- Lets a strap on a child's exoskeleton pass through, fold back and close on itself.
- Strap: webbing 38 mm wide and 2 mm thick, threaded by hand.
- Held by a riveted plastic tab, 34 mm long, that traps one side of the loop in a groove 3 mm wide and 3 mm deep against a shell. The tab's edge stands 5.5 mm beyond the middle of the groove.
- Pull: 155 N, spread over the webbing's width, away from the tab.
- Touches clothing and damp skin, and is wiped with disinfectant.
- 18 a year.

Sweat and disinfectant call for stainless steel, and the groove takes 3 mm wire. A bent loop of 304 needs no tool of its own and no weld: its ends meet with a 1 mm gap in the middle of the side that the tab traps, so they cannot catch the strap.

The loop measures 46 x 18 mm on the wire's centre line. That leaves 43 mm inside for the 38 mm webbing, and 11 mm between the tab's edge and the outer side, enough to thread the strap with a finger. The corners are bent to 4.5 mm, which keeps the trapped side straight for 37 mm, more than the tab's 34.

Reckoned as a free beam between its two arms, the outer side would see about 390 MPa at 155 N. The bent corners lower this, but by how much is for a pull test. Soft 304 yields at about 210 MPa, so the wire must be ordered hard-drawn, with a yield strength of at least 500 MPa. That holds even the free beam's stress, and such wire still bends to these corners.

CAD program (CadQuery, mm):

```python
"""Belt loop. A wire loop whose ends meet under its tab, at the origin."""

import cadquery as cq

LOOP_WIRE = 3
LOOP_SIZE = (18, 46)
LOOP_R = 4.5
LOOP_GAP = 1

wide, half = LOOP_SIZE[0], LOOP_SIZE[1] / 2
path = (
    cq.Workplane("XY")
    .moveTo(0, LOOP_GAP / 2)
    .lineTo(0, half - LOOP_R)
    .tangentArcPoint((-LOOP_R, half), relative=False)
    .lineTo(-wide + LOOP_R, half)
    .tangentArcPoint((-wide, half - LOOP_R), relative=False)
    .lineTo(-wide, -half + LOOP_R)
    .tangentArcPoint((-wide + LOOP_R, -half), relative=False)
    .lineTo(-LOOP_R, -half)
    .tangentArcPoint((0, -half + LOOP_R), relative=False)
    .lineTo(0, -LOOP_GAP / 2)
)
piece = (
    cq.Workplane("XZ", origin=(0, LOOP_GAP / 2, 0))
    .circle(LOOP_WIRE / 2)
    .sweep(path)
)

result = piece
```
